The turning base of a robot arm must stop just past 180° in either direction. A lug on the turning part, 40 mm wide, passes over a pivot in the fixed base and tips a loose dog to the far side, where the dog lies on a pad and blocks the lug. From the pivot's centre, the lug's underside passes 47 mm up, and the pads' tops lie 26 mm up, from 45 to 65 mm out on each side. The pivot pin is 12 mm and the slot round the dog 18 mm wide. At the stop, the dog's blocking face should stand 26 mm to the side of the pivot. Peak drive torque is 1,225 N m, and the lug meets the dog 156 mm from the turning axis. We need 400 a year.

The lug pushes with 1,225 / 0.156 = 7.9 kN. A plain bar lying at 45° would meet it with a sloping side and tend to be pushed under, so I give the dog a square head. With the dog lying over, one flank of the head stands upright 26 mm from the pivot and the next lies flat on the pad. The head rises 58 mm, an overlap of 11 mm with the lug.

The push and the pad's answer are nearly equal and at right angles, so their sum, about 11.2 kN, runs along the neck as plain tension. Beside the 12.3 mm pivot hole, (26 − 12.3) × 17.5 = 240 mm² carries it at 47 MPa.

C45 bar takes that, with a reserve for harder knocks. The dog is milled 17.5 mm thick, which leaves 0.5 mm in the slot, then drilled and blackened. It is symmetrical, so it works the same on both sides.

CAD program (CadQuery, mm):

```python
"""Stop dog."""

import math
import cadquery as cq


def polar(r, angle):
    return r * math.cos(math.radians(angle)), r * math.sin(math.radians(angle))


DOG_W = 26
DOG_T = 17.5
DOG_SWING = 45
DOG_PIN = (12, 35)
DOG_FLANK, DOG_HEAD = 26, 58  # its square head, from the pivot both ways
DOG_HOLE = DOG_PIN[0] + 0.3
DOG_LEAD = 0.5


def dog_outline():
    """Along x from the pivot."""
    lying = [(DOG_FLANK, DOG_FLANK + DOG_W / math.sqrt(2)), (DOG_FLANK, DOG_HEAD), (DOG_HEAD, DOG_HEAD)]
    head = [polar(math.hypot(y, z), math.degrees(math.atan2(z, y)) - DOG_SWING) for y, z in lying]
    side = [(-DOG_W / 2, DOG_W / 2), *head[:2]]
    return [*side, head[2], *[(x, -y) for x, y in side[::-1]]]


flat = cq.Workplane("XY").polyline(dog_outline()).close().extrude(DOG_T)

# corners: neck, tail and nose, shoulders
flat = flat.edges("|Z").edges(">>X[-3]").fillet(6.5)
flat = flat.edges("|Z").edges("<X or >X").fillet(DOG_W / 2 - 1)
flat = flat.edges("|Z").edges("<Y or >Y").fillet(1.5)

# pivot hole with its lead-in
flat = (
    flat.faces(">Z")
    .workplane(origin=(0, 0, 0))
    .cskHole(DOG_HOLE, DOG_HOLE + 2 * DOG_LEAD, 90)
)

result = flat
```
